Inside a propeller ring, a small lever on a servo-driven shaft swings the ball of a vane's tiller from side to side. Design the lever.

- The shaft is stainless steel and ends in a 4.44 mm square, 4 mm long, followed by an M4 thread and nut that clamp the lever.
- The stainless ball is 7 mm across. At rest its centre is 10.5 mm from the shaft's axis; it moves 6.8 mm to each side and is then 12.5 mm away.
- The shaft turns 33° each way. Its torque is 2 N m, and 3 N m at stall.
- Along the shaft, the ball's centre is level with the middle of the square at rest, and 1.5 mm nearer the thread at full swing.
- Tiller and shaft may shift 2 mm lengthwise against each other.
- Room: 15.5 mm from the shaft on the ball's side, 6.5 mm behind it, through the whole swing.
- It runs in seawater without grease.
- Four per vehicle, 48 a year.

Steel on steel would gall here without grease, so the lever is phosphor bronze. It is milled from bar and the 4.5 mm square is broached. The nut's friction steadies the lever on the square; under a heavy load the 0.06 mm of clearance there lets it turn by about 0.9° each way before the flats bear, as the 6 mm shaft rounds off the square's corners.

An open slot suits the motion, because the ball moves outward as it swings. The slot is 7.2 mm wide. Its floor, 6.5 mm from the axis, clears the ball by 0.5 mm at rest, and the tips at 14 mm still reach past the contact at 12.5 mm. A ball between flat sides also slides lengthwise, which absorbs the shift. At full swing and full shift its centre can lie 2 + 1.5 + 2 = 5.5 mm along the 5 mm lever; it then bears on the slot's edge, where it is still 6.93 mm wide, and has 0.07 mm more play.

The body is 12 mm wide and 5 mm thick, which leaves prongs of 2.4 mm. At stall and full swing the ball pushes with 3/0.0125 = 240 N. The prong is stressed most in the round of the slot's floor, 3.6 mm from the push, where it is 2.6 mm thick: 240 × 3.6/5.66 mm³ = 153 MPa. When the ball bears on the slot's edge, 2.5 mm off the middle of the lever's thickness, it also twists the prong: 240 × 2.5/8.3 mm³ = 72 MPa of shear, which makes some 200 MPa in all. The bar must be hard-drawn, which yields above 300 MPa; annealed bar, at some 150 MPa, could bend. The 0.2 mm of play at the ball is about 1° at the shaft. The back is rounded to 6 mm to clear the room behind.

The part in CadQuery (millimetres):

```python
"""Fork."""

import cadquery as cq

BALL_D = 7
FORK_THICK = 5
FORK_WIDTH = 12
FORK_TIP = 14
FORK_SQUARE = 4.5
FORK_SLOT, FORK_SLOT_FROM = BALL_D + 0.2, 6.5


def fork_outline():
    half, gap = FORK_WIDTH / 2, FORK_SLOT / 2
    return (
        cq.Workplane("XY")
        .moveTo(0, half)
        .threePointArc((-half, 0), (0, -half))
        .lineTo(FORK_TIP - 1.5, -half)
        .lineTo(FORK_TIP, 1.5 - half)
        .lineTo(FORK_TIP, -gap)
        .lineTo(FORK_SLOT_FROM + gap, -gap)
        .threePointArc((FORK_SLOT_FROM, 0), (FORK_SLOT_FROM + gap, gap))
        .lineTo(FORK_TIP, gap)
        .lineTo(FORK_TIP, half - 1.5)
        .lineTo(FORK_TIP - 1.5, half)
        .close()
    )


fork = (
    fork_outline()
    .extrude(FORK_THICK)
    .faces(">Z")
    .workplane(origin=(0, 0, FORK_THICK))
    .hole(FORK_SQUARE + 0.1)
    .faces(">Z")
    .workplane(origin=(0, 0, FORK_THICK))
    .rect(FORK_SQUARE, FORK_SQUARE)
    .cutThruAll()
)

result = fork
```
